Design the front one of two yokes that hang a gimbal's cross tube from its roll axle. Heights are from the roll axis; depths run forward from the front face of the cross tube's clamps.

- Four M3 clamp screws pass 4.5 and 35.5 mm below the axis, 22 mm to either side.
- A fixed bearing plate fills depths 0 to 2, and the bearing's flange, 15 mm across, reaches 3.1. The yoke swings in front of both.
- The fixed plate is shaped to stop the roll at 36.5° against round seats of 8.4 mm at the upper screws.
- A drive bar bolts to the front, with M3 screws 11.5 mm either side of the axis. Their heads, 1.65 mm high, sit behind the yoke. Its 7.98 mm boss centres the yoke.
- Loads: 3.3 N m from the drive; 608 N downward in a hard landing.
- 500 a year.

The yoke has to touch the clamps at depth 0 yet swing in front of the bearing plate. A flat plate on loose spacers would do that, but the spacers could shift and they also serve as roll stops. I mill web and pads from one piece of 7075-T6 and anodise it.

The web is 3 mm thick. Four round pads, 8.4 mm across, stand 5 mm proud of it. The web therefore clears the bearing flange by 1.9 mm, and the drive bar's screw heads fit behind it.

Arms 8.4 mm wide run from the axle to the upper pads and down to the lower ones. In a hard landing each side carries 304 N. Through the drive bar's screw hole, 10.5 mm short of the pad, that bends a section about 13 × 3 mm at some 50 MPa.

The centre hole is 8 mm with a 0.4 mm chamfer, so that the boss finds its way in.

CAD program (CadQuery, mm):

```python
"""Front yoke. x runs up from the roll axis; z runs back from the web's front face, which lies at depth 8."""

import math
import cadquery as cq

M3_HOLE = 3.2
CLAMP = 15.5  # from a tube's axis to the clamp's screws, and to its faces
LEAD_IN = 0.4
CROSS_DROP, YOKE_HALF = 20, 22
YOKE_T, YOKE_PAD_H, YOKE_EYE, YOKE_CORNER = 3, 5, 4.2, 3.5
BEARING_BOSS = 10.5
COLLAR_HOLE = 8
BAR_SCREW = 11.5


def clamp_holes(*stations):
    """The screws of clamps that stand along x."""
    return [(x, y) for x in stations for y in (-CLAMP, CLAMP)]


YOKE_HOLES = [(x - CROSS_DROP, y) for y, x in clamp_holes(-YOKE_HALF, YOKE_HALF)]
BAR_HOLES = [(0, -BAR_SCREW), (0, BAR_SCREW)]


def bar(a, b, width):
    """A round-ended bar from a to b, as thick as the web."""
    angle = math.degrees(math.atan2(b[1] - a[1], b[0] - a[0]))
    return (
        cq.Workplane("XY", origin=((a[0] + b[0]) / 2, (a[1] + b[1]) / 2, 0))
        .slot2D(math.dist(a, b) + width, width, angle)
        .extrude(YOKE_T)
    )


def yoke_web():
    web = cq.Workplane("XY").circle(BEARING_BOSS).extrude(YOKE_T)
    for y in (-YOKE_HALF, YOKE_HALF):
        shoulder = (CLAMP - CROSS_DROP, y)
        web = web.union(bar(shoulder, (-CLAMP - CROSS_DROP, y), 2 * YOKE_EYE))
        web = web.union(bar((YOKE_EYE, 0), shoulder, 2 * YOKE_EYE))
    web = web.union(
        cq.Workplane("XY", origin=(CLAMP - CROSS_DROP, 0, 0))
        .rect(2 * YOKE_EYE, 2 * YOKE_HALF)
        .extrude(YOKE_T)
    )
    # the inner corners, at the boss and under the arms
    return (
        web.edges("|Z")
        .filter(lambda e: e.Center().x > -CLAMP and BEARING_BOSS / 2 < abs(e.Center().y) < YOKE_HALF - 1)
        .fillet(YOKE_CORNER)
    )


def yoke(pads, drilled):
    """A web, with pads that stand on the cross tube's clamps; drilled lists its holes by their size."""
    height = YOKE_T + YOKE_PAD_H
    piece = (
        yoke_web()
        .union(cq.Workplane("XY").pushPoints(pads).circle(YOKE_EYE).extrude(height))
        .cut(cq.Workplane("XY").circle(COLLAR_HOLE / 2).extrude(height))
        .edges(cq.selectors.BoxSelector((-1, -1, -1), (1, 1, YOKE_T + 1)))
        .chamfer(LEAD_IN)
    )
    for size, points in drilled.items():
        piece = piece.cut(cq.Workplane("XY").pushPoints(points).circle(size / 2).extrude(height))
    return piece


result = yoke(YOKE_HOLES, {M3_HOLE: YOKE_HOLES + BAR_HOLES})
```
